A robot's exchangeable battery needs an open-topped case that yard staff will pull out, carry and sometimes drop, 200 a year. It holds a wrapped cell pack of 188 x 134 x 78 mm and 4.9 kg.

The case slides lengthwise to its short sides between two guides 195 mm apart, and rests on a 13.5 mm ledge at each end. It may be 155 mm long in the sliding direction and 84 mm high.

Measured from its underside and the middle of its width, the pack's socket, 48 x 22 mm, faces out of the back at a height of 37 mm. The flange round it, 60 x 34 mm, lies against the back wall from inside and closes the socket's window. A lid with a foam gasket presses on the rim; M4 screws hold it, 64 mm each side of the middle, 54 mm up in front and 70 mm up at the back. The front pair also holds the carrying handle. Dripping water must stay out.

The case must be light to carry and survive a drop, so I fold it from 1.5 mm 5052-H32, which bends without cracking. Laser-cut blanks suit 200 a year and need no tool. It measures 194 x 150 x 82 mm, which leaves 0.5 mm to each guide and room behind the pack's faces for screw tips and the socket.

Between its front and back walls the floor spans 150 mm. Under the pack's 48 N it sags by 0.5 mm at most.

The front and back walls lap the ends of the other two with a 0.4 mm gap. Sealant fills that gap and the bends' relief, so no welding warps the thin rim on which the gasket seats.

Sheet this thin holds no thread. Four 5.4 mm holes take M4 clinch nuts for the lid and handle. The socket's window is 51 x 25 mm, 1.5 mm larger than the socket all round.

CAD program (CadQuery, mm):

```python
"""Battery case, drawn at its place in the robot: its underside lies on z = 168, the middle of its width on x = -35, and its front faces -y."""

import cadquery as cq

BATTERY_X = (-132, 62)
BATTERY_Y = (-70, 80)
BATTERY_Z = (168, 250)
CASE_T = 1.5
BATTERY_MID = sum(BATTERY_X) / 2
LID_SCREW_X = (BATTERY_MID - 64, BATTERY_MID + 64)
LID_SCREW_Z = (222, 238)
PLUG_Z = 205
PLUG_SIZE = (48, 22)


def folded(plane, ends, z, top, thickness, radius):
    """Section of a bent sheet: a floor at z with a wall up to top at each of the two ends."""
    a, b = ends
    outer = radius + thickness
    return (
        plane.moveTo(a, top)
        .lineTo(a, z + outer)
        .tangentArcPoint((outer, -outer))
        .lineTo(b - outer, z)
        .tangentArcPoint((outer, outer))
        .lineTo(b, top)
        .lineTo(b - thickness, top)
        .lineTo(b - thickness, z + outer)
        .tangentArcPoint((-radius, -radius))
        .lineTo(a + outer, z + thickness)
        .tangentArcPoint((-radius, radius))
        .lineTo(a + thickness, top)
        .close()
    )


def tray(x, y, z, top, thickness, radius):
    """A floor with four walls, open at the corners; x and y are pairs of outer faces."""
    gap = thickness + radius + 0.5
    side = cq.Workplane("XZ", origin=(0, y[1] - gap, 0))
    end = cq.Workplane("YZ", origin=(x[0] + gap, 0, 0))
    across = folded(end, y, z, top, thickness, radius).extrude(x[1] - x[0] - 2 * gap)
    along = folded(side, x, z, top, thickness, radius).extrude(y[1] - y[0] - 2 * gap)
    return across.union(along)


case = tray(BATTERY_X, BATTERY_Y, *BATTERY_Z, CASE_T, CASE_T)

for y, z in zip((BATTERY_Y[0] + CASE_T, BATTERY_Y[1]), LID_SCREW_Z):
    case = case.cut(
        cq.Workplane("XZ", origin=(0, y, 0))
        .pushPoints([(x, z) for x in LID_SCREW_X])
        .circle(5.4 / 2)
        .extrude(CASE_T)
    )

case = case.cut(
    cq.Workplane("XY", origin=(BATTERY_MID, BATTERY_Y[1], PLUG_Z))
    .box(PLUG_SIZE[0] + 3, 6, PLUG_SIZE[1] + 3)
)

result = case
```
